The water tank of a mopping robot is filled through a round hole, 12 mm in diameter, in a roof 2 mm thick, and this part closes it. The hole lies in a recess 2 mm deep: 19 mm across, with a bay 9 mm wide that runs out to 20.5 mm from the hole's axis. Nothing may stand above the recess, because the tank slides under a deck. An air pump raises the tank to about 20 mbar, and the plug must seal then and when the tank is carried on its side. Wet fingers open it before most runs. Make 50,000 a year.

Sealing comes from squeeze, so the material must be soft and keep its spring: silicone, pressed in a mould. The neck is 12.8 mm in diameter for a 12 mm hole, a squeeze of 0.4 mm all round. Pressure pushes with only 0.002 N/mm² × 113 mm² = 0.23 N, but a thumb on the tank could do more, so a bead of 13.6 mm snaps in behind the roof. The neck is 2.1 mm long for the 2 mm wall. The tip narrows to 11.2 mm and finds the hole by itself. The stem is hollow, so it gives way on insertion and the bead strips out of the mould. The head is 18 mm across and 1.8 mm thick, 0.2 mm below the surface. Its tab reaches 14 mm from the axis and leaves 6.5 mm of the bay for a fingernail.

The model, in CadQuery:

```python
"""Fill plug."""

import cadquery as cq

tab = 14

# The fill plug's head and the tab that it is pulled by, about its axis.
filler = (
    cq.Workplane("XY")
    .circle(9)
    .extrude(1.8)
    .union(
        cq.Workplane("XY")
        .center(0, (4 - tab) / 2)
        .slot2D(tab - 4 + 8, 8, 90)
        .extrude(1.8)
    )
)

# A profile in (radius, z), revolved about an upright axis.
turned = (
    cq.Workplane("XZ")
    .polyline([(4, 0), (4.3, -4.5), (5.6, -4.5), (6.8, -2.7), (6.4, -2.1), (6.4, 0)])
    .close()
    .revolve(360, (0, 0), (0, 1))
)

plug = filler.union(turned)

result = plug
```
